- Holds the top edge of a removable control cover on the front of a freezer.
- The cover is 1,372 mm wide, weighs about 4 kg with its controls, and is hooked on pins along its lower edge.
- Its top is a 0.8 mm sheet whose underside is 0.8 mm below the cabinet's top. Three 4.5 mm holes in it lie 13 mm in front of the cabinet's frame, one in the middle and one 500 mm to each side.
- 4.2 mm sheet-metal screws go down through these holes and must stand being taken out for service.
- Behind is the cabinet's flat front sheet, 0.8 mm stainless.
- Wiring and controls fill the space below, so it shouldn't reach more than 40 mm down or forward.
- Dry, hidden, at room temperature.
- 3,000 a year.

Screws that are taken out again need more thread than a 0.8 mm skin gives. This rail is 1.5 mm galvanised steel, which nearly doubles the grip, and nobody sees it, so stainless would add nothing.

It is a plain angle, laser-cut and folded once. The 20 mm leg lies flat on the frame for spot welding. The 22 mm leg reaches forward under the cover's top, with 3.2 mm pilot holes 13 mm out, which leaves 9 mm to the free edge.

At 1,200 mm long it runs 100 mm past the outer screws. One continuous angle keeps the three holes in line, which three separate tabs would not do without a fixture. The load is only part of a 4 kg cover, so the angle needs no gussets.

The part in CadQuery (millimetres):

```python
"""Header rail, drawn upside down: z = 0 is the face that touches the underside of the cover's top, and +z points down in use.
The face on the cabinet's frame is x = 0, and +x points forward."""

import cadquery as cq

MEDIUM = 1.5
PILOT = 3.2
LAP = 20
RAIL_L = 1200
RAIL_W = 22
HEADER_SCREWS = [(RAIL_W - 9, y) for y in (-500, 0, 500)]


def folded(t, length):
    """A bent section, drawn out evenly to both sides of its plane."""
    return (
        cq.Workplane("XZ")
        .polyline([(0, 0), (RAIL_W, 0), (RAIL_W, t), (t, t), (t, LAP), (0, LAP)])
        .close()
        .extrude(length / 2, both=True)
        .edges("|Y")
        .edges(cq.selectors.NearestToPointSelector((0, 0, 0)))
        .fillet(2 * t)
        .edges("|Y")
        .edges(cq.selectors.NearestToPointSelector((t, 0, t)))
        .fillet(t)
    )


screw_holes = (
    cq.Workplane("XY", origin=(0, 0, -1))
    .pushPoints(HEADER_SCREWS)
    .circle(PILOT / 2)
    .extrude(MEDIUM + 2)
)

rail = folded(MEDIUM, RAIL_L).cut(screw_holes)

result = rail
```
